Floors fall by up to 10 mm under a vibration isolation table, and four of these jacks level it, each under 2.2 kN; that makes 600 a year. The lower end is fixed in a floor pad with a 14 mm bore, 8.5 mm deep and 15 mm wide at its chamfered mouth, and above the pad the jack runs in an M20 x 1.5 boss 30 mm long, which it enters from below and in which it must travel 13 mm, from the pad touching the boss to a DIN 6799 clip for a 12 mm groove touching its top. A 13 mm socket turns it through an opening in the leg that starts 86 mm above the boss's underside, and the jack may never stand higher than that edge, so that the socket can go over it.

Everything is set out from the shoulder that sits on the pad. The clip's groove lies 30 + 13 = 43 mm above it and the top at 86 mm, level with the opening's edge when the foot is fully in.

The M20 x 1.5 thread is 40 mm long. Its helix angle is only 1.4°, so the foot holds its height under load without a locknut, and one turn gives 1.5 mm. Above the thread the screw is 16 mm thick and passes up through the boss. A 13 mm hexagon is milled on the last 14 mm; its corners measure 15 mm and so fit within that diameter.

The knurled spigot is 8 mm long, 0.5 mm short of the bore's floor, so the shoulder carries the load. On the ring between 15 and 18 mm, 2200 N gives 28 MPa. Such a stress allows free-cutting steel, which suits a part that is nearly all turning and threading.

The model, in CadQuery:

```python
"""Foot screw. M20 x 1.5 jack with a knurled spigot, a hexagon for a 13 mm socket and a groove for its stop clip.
z counts upward from the floor under the pad; the shoulder lies at z = 12."""

import math

import cadquery as cq

EDGE = 0.5  # chamfer on turned edges
LEG_BOTTOM = 6
BASE_T = 8
FOOT_T = 12
FOOT_TRAVEL = 13
FOOT_THREAD = 20
FOOT_SPIGOT = 14
FOOT_SPIGOT_L = 8
FOOT_TOP = 98
FOOT_BOSS_H = 22
BASE_Z = FOOT_T + LEG_BOTTOM
FOOT_BOSS_TOP = BASE_Z + BASE_T + FOOT_BOSS_H
FOOT_CLIP_Z = FOOT_BOSS_TOP + FOOT_TRAVEL - LEG_BOTTOM
FOOT_THREAD_TOP = FOOT_CLIP_Z - 3
FOOT_NECK, FOOT_HEX, FOOT_HEX_L, CLIP_GROOVE_D, CLIP_GROOVE_W = 16, 13, 14, 12, 1.35  # groove for a DIN 6799 clip


def turned(*profile):
    """A body of revolution about z from points (r, z)."""
    return cq.Workplane("XZ").polyline(profile).close().revolve(360, (0, 0, 0), (0, 1, 0))


r, neck, groove, spigot, end = FOOT_THREAD / 2, FOOT_NECK / 2, CLIP_GROOVE_D / 2, FOOT_SPIGOT / 2 + 0.02, FOOT_T - FOOT_SPIGOT_L  # the spigot before knurling
screw = turned((0, end), (spigot - EDGE, end), (spigot, end + 1), (spigot, FOOT_T), (r - 1, FOOT_T), (r, FOOT_T + 1), (r, FOOT_THREAD_TOP - 1), (r - 1, FOOT_THREAD_TOP),
               (neck, FOOT_THREAD_TOP), (neck, FOOT_CLIP_Z), (groove, FOOT_CLIP_Z), (groove, FOOT_CLIP_Z + CLIP_GROOVE_W), (neck, FOOT_CLIP_Z + CLIP_GROOVE_W),
               (neck, FOOT_TOP - 1), (FOOT_HEX / 2 - EDGE, FOOT_TOP), (0, FOOT_TOP))
around_hex = (
    cq.Workplane("XY", origin=(0, 0, FOOT_TOP))
    .circle(r)
    .polygon(6, FOOT_HEX / math.cos(math.pi / 6))
    .extrude(-FOOT_HEX_L)
)

result = screw.cut(around_hex)
```
